The O-ring of a vacuum valve's poppet sits in a groove that is undercut on both sides. The poppet has only the outer half; this part closes the inner half. Heights are upwards from the poppet's lower face.

- The ring is 21.5 x 1.5 mm, with a mean diameter of 23 mm. It must be held in, yet be replaceable from below.
- The outer flank leans at 45°; its rounded edge is 24.2 mm across at the mouth. The groove's floor is at 1.05.
- Above the floor the poppet has a recess 21.2 mm across up to 1.55, then a 14 mm bore up to its end face at 2.55.
- A stem with a 5 mm bore ends at 2.55 on the same axis. Gas must pass freely between that bore and the space below.
- Gas in the groove's inner corner must escape downwards.
- High vacuum, no grease.
- 3,000 a year.

A groove undercut on both sides is awkward to cut in one piece; as a separate disc its inner flank is a plain outside cone. I turn it in one chucking from 316L, the kind of steel that welds cleanly and can stay bare in vacuum.

The cone leans at 45° like the outer flank. Its lip is rounded to R0.15 and stands 1.2 mm from the opposite one, so the 1.5 mm cord is held but can be pressed in and picked out.

The disc is 1.05 mm thick, level with the groove's floor. Its 13.97 mm hub fits the bore with 0.03 mm of play and rests on the end face at 2.55, which sets the height. As the fit is loose, laser stitches where the disc's bore meets that face hold it to the poppet; the gaps between them keep the joint vented. They are made before the ring goes in.

Behind the disc the recess stays open by 0.5 mm. Two 1.5 mm holes, 17 mm apart, lead from there to the underside and vent the inner corner. The 11 mm centre bore is over twice the stem's, so it does not throttle the gas.

CAD program (CadQuery, mm):

```python
"""Seal retainer. Disc whose conical rim is the dovetail's inner flank; z = 0 is level with the poppet's rim."""

from math import radians, tan
import cadquery as cq

EDGE = 0.3  # broken edges
SEAT_RING = (21.5, 1.5)
DOVETAIL_W, DOVETAIL_H, DOVETAIL_ANGLE = 1.2, 1.05, 45  # throat, depth and flanks
DOVETAIL_LIP_R = 0.15
SEAL_D = sum(SEAT_RING)
RETAINER_HUB_D, RETAINER_BORE, RETAINER_H = 14, 11, 2.55
VENT_D = 1.5
VENT_PITCH = 17
FIT = 0.03
FLANK = tan(radians(DOVETAIL_ANGLE))
MOUTH_W = DOVETAIL_W - 2 * DOVETAIL_LIP_R * (1 / tan(radians(45 - DOVETAIL_ANGLE / 2)) - 1)  # between the dovetail's lips before they are rounded

mouth, hub = SEAL_D - MOUTH_W, RETAINER_HUB_D - FIT

# Half section, with the sharp outer lip rounded
section = (
    cq.Sketch()
    .polygon([
        (RETAINER_BORE / 2, 0),
        (mouth / 2, 0),
        (mouth / 2 - DOVETAIL_H * FLANK, DOVETAIL_H),
        (hub / 2, DOVETAIL_H),
        (hub / 2, RETAINER_H - EDGE),
        (hub / 2 - EDGE, RETAINER_H),
        (RETAINER_BORE / 2, RETAINER_H),
        (RETAINER_BORE / 2, 0),
    ])
    .vertices(">X")
    .fillet(DOVETAIL_LIP_R)
)

retainer = (
    cq.Workplane("XZ")
    .placeSketch(section)
    .revolve(360, (0, 0, 0), (0, 1, 0))
    .faces("<Z")
    .workplane(origin=(0, 0, 0))
    .pushPoints([(-VENT_PITCH / 2, 0), (VENT_PITCH / 2, 0)])
    .hole(VENT_D)
)

result = retainer
```
